- Job: the body of a patrol robot's left headlamp. It backs the lens and holds a sealed LED board.
- Datum: middle of the board's back face, with the beam forward, 40 degrees left of straight ahead.
- Robot's skin: 3 mm thick, inner radius 117 mm about an upright axis 94.3 mm behind the datum and 7.6 mm to its left. It curves from straight ahead round to straight left, and is flat beyond both ends.
- Window in the skin, as distance to the left round the wall from the 40 degree line through that axis, then height. Lower edge: (-139, 21), (-70, -49), (-24, -49), (12, -26), (76, -20), (115, 30). Upper edge: from 25 to 34.
- Lens: 3 mm thick, flush in the window, bonded by its back.
- Board: 70 x 27 mm, inserted from behind on a cap 106 x 40 mm, of 3 mm aluminium. The cap's two tapping screws, 2.9 x 13 mm, stand 48.5 mm each side; its gasket, of 1 mm rubber, seats 12.2 mm behind the datum.
- Light must leave ahead and to the side.
- Rain outside, spray from the front tyre on the cap, -20 to +40 C.
- 100 a year.

The front must follow a curved skin while the back is a flat seat at 40 degrees, with a hollow between. A mould would need several slides, so at 100 a year I sinter it in PA12, fill it and paint it silver.

The front face follows the skin's inside and laps the window by 2.5 mm, which gives a bonding edge. A 3 mm bezel behind the lens has two openings, one for the main beam and one toward the side. The bucket's side walls are 4 mm thick and its back 2.5 mm.

The flat rear seat has an 86 x 28 mm opening, which passes the 27 mm board with 0.5 mm above and below. Round each end of the seat, a rim clears the cap by 2 mm; along the middle 66 mm of the long sides there is none. The seat is 11.2 mm thick, so the two 2.3 mm pilot holes can go 10.2 mm into it and still stay blind. Water therefore can't follow the screws into the lamp.

With the 1 mm rubber gasket the cap's long sides would leak, though. To squeeze it to 0.8 mm takes about 0.7 MPa, or 8.4 N/mm on two strips 6 mm wide, and over the 97 mm between the screws that would bow the cap by 1.5 mm. I therefore ask the gasket's designer for closed-cell foam, 2 mm thick and fitted at 1.3 mm, with 6 mm holes at the screws. At under 0.1 MPa it bows the cap by about 0.2 mm at most, so even halfway between the screws the foam is squeezed to 1.5 mm.

Foam is too soft to stop the screws. A collar round each pilot hole, 6 mm across and 1.3 mm high, stops the cap instead, and leaves 2.5 mm of foam between itself and the opening. The seat stays 12.2 mm behind the datum, which sets the board only 0.5 mm further back.

The model, in FreeCAD:

```python
"""Left reflector, drawn in the robot's axes: x ahead, y to the left, z up from the ground.
The datum lies at (605.1, 238.8, 416), 0.5 ahead of the middle of the board's back face, and the beam points 40 degrees left of x."""

import math
import FreeCAD as App
import Part
from FreeCAD import Vector

WALL = 3
SIDE_Y = 304
NOSE_X = 648
NOSE_R = 120
LAMP_WAY = 40  # the headlamp looks out this far from straight ahead
LAMP = [(128, 437, 441), (197, 367, 443.5), (243, 367, 445), (279, 390, 446.5), (343, 396, 448.5), (382, 446, 450)]  # round the nose from its middle; lower and upper edge
LAMP_SEAT = (-206, 416, 617)  # across, z and out of its board
LAMP_CELLS = [[(143, 433, 435), (200, 373, 437.5), (241, 373, 439), (279, 397, 440.5), (312, 439, 441.5)], [(285, 396, 398), (319, 399, 441.5), (340, 402, 442.5), (370, 441.5, 443.5)]]  # the two openings of its bezel
GASKET_FITTED = 1.3  # closed-cell foam, 2 thick when free
BOARD_BACK = 0.5  # the foam sets the board so far behind the datum
DECK_T = 3
LAMP_STANDOFF = 16
LAMP_CAP = (53, 20)
LAMP_OPENING = (43, 14)
CAP_SCREWS = [(48.5, 0), (-48.5, 0)]
CAP_COLLAR = 6  # diameter; one round each pilot hole stops the cap before it crushes the foam


def looking(angle):
    """An upright placement at the origin whose z axis faces so many degrees left of ahead."""
    a = math.radians(angle)
    across = Vector(-math.sin(a), math.cos(a), 0)
    out = Vector(math.cos(a), math.sin(a), 0)
    return App.Placement(Vector(0, 0, 0), App.Rotation(across, Vector(0, 0, 1), out, "ZXY"))


def rounded(box, radius):
    """A box with its four edges along z rounded."""
    return box.makeFillet(radius, [e for e in box.Edges if e.BoundBox.ZLength > 1])


def prism(plane, x, y, start, end, radius):
    """An oblong of half sizes x and y, with rounded corners, extruded from start to end off its plane."""
    box = Part.makeBox(2 * x, 2 * y, end - start, Vector(-x, -y, start))
    return rounded(box, radius).transformed(plane.toMatrix())


def rods(points, way, diameter, length):
    """Cylinders that start at the points: added they are bosses, cut they are holes."""
    return [Part.makeCylinder(diameter / 2, length, at, way) for at in points]


def nose_body(wall=0):
    half = SIDE_Y - wall
    box = Part.makeBox(NOSE_X - wall + 200, 2 * half, 400, Vector(-200, -half, 200))
    return rounded(box, NOSE_R - wall)


NOSE_FLAT, NOSE_MID = SIDE_Y - NOSE_R, NOSE_R - WALL / 2  # half the flat front; radius of the wall's middle
NOSE_BEND = (NOSE_FLAT, NOSE_FLAT + NOSE_MID * math.pi / 2)


def round_nose(s):
    """The middle of the nose's wall at the distance s round it."""
    a = (min(max(s, NOSE_BEND[0]), NOSE_BEND[1]) - NOSE_FLAT) / NOSE_MID
    x = NOSE_X - NOSE_R - max(s - NOSE_BEND[1], 0) + NOSE_MID * math.cos(a)
    y = min(s, NOSE_FLAT) + NOSE_MID * math.sin(a)
    return Vector(x, y, 0)


def lamp_prism(grow, stations=LAMP):
    """The headlamp's outline, grown all round, along the way it shines."""
    plane = looking(LAMP_WAY)
    across = plane.Rotation.multVec(Vector(1, 0, 0))
    outline = [(s, low) for s, low, _ in stations] + [(s, high) for s, _, high in (stations[-1], stations[0])]
    points = [Vector(round_nose(s).dot(across), z, 540) for s, z in outline]
    face = Part.Face(Part.makePolygon(points + points[:1]))
    if grow:
        face = face.makeOffset2D(grow, 2)  # sharp corners
    return face.extrude(Vector(0, 0, 700 - 540)).transformed(plane.toMatrix())


CAP_FACE = DECK_T + GASKET_FITTED - LAMP_STANDOFF - BOARD_BACK  # the reflector's flat back, from the datum


def make_left_reflector():
    """A bucket whose bezel carries the lens. The lamp board goes in from behind, on a cap."""
    seat = looking(LAMP_WAY) * App.Placement(Vector(*LAMP_SEAT), App.Rotation())
    out = seat.Rotation.multVec(Vector(0, 0, 1))
    half, high = LAMP_CAP

    bucket = nose_body(WALL).common(lamp_prism(2.5))
    bucket = bucket.cut(lamp_prism(-1.5).common(nose_body(2 * WALL)).cut(nose_body(29)))
    for cell in LAMP_CELLS:
        bucket = bucket.cut(lamp_prism(0, cell).cut(nose_body(3 * WALL)))

    bucket = bucket.fuse(prism(seat, half + 4.5, high + 4.5, -40, -1, 6)).removeSplitter()
    bucket = bucket.cut(nose_body(31.5))
    bucket = bucket.fuse(prism(seat, half + 4.5, high + 4.5, CAP_FACE, -1, 6)).removeSplitter()
    bucket = bucket.cut(prism(seat, half + 2, high + 2, -60, CAP_FACE, 4))
    bucket = bucket.cut(prism(seat, *LAMP_OPENING, CAP_FACE, 10, 2))

    collars = [seat.multVec(Vector(x, y, CAP_FACE)) for x, y in CAP_SCREWS]
    bucket = bucket.fuse(rods(collars, -out, CAP_COLLAR, GASKET_FITTED)).removeSplitter()
    pilots = [seat.multVec(Vector(x, y, CAP_FACE - GASKET_FITTED)) for x, y in CAP_SCREWS]
    bucket = bucket.cut(rods(pilots, out, 2.3, GASKET_FITTED + 10.2))
    return bucket.removeSplitter()


result = make_left_reflector()
Part.show(result)
```
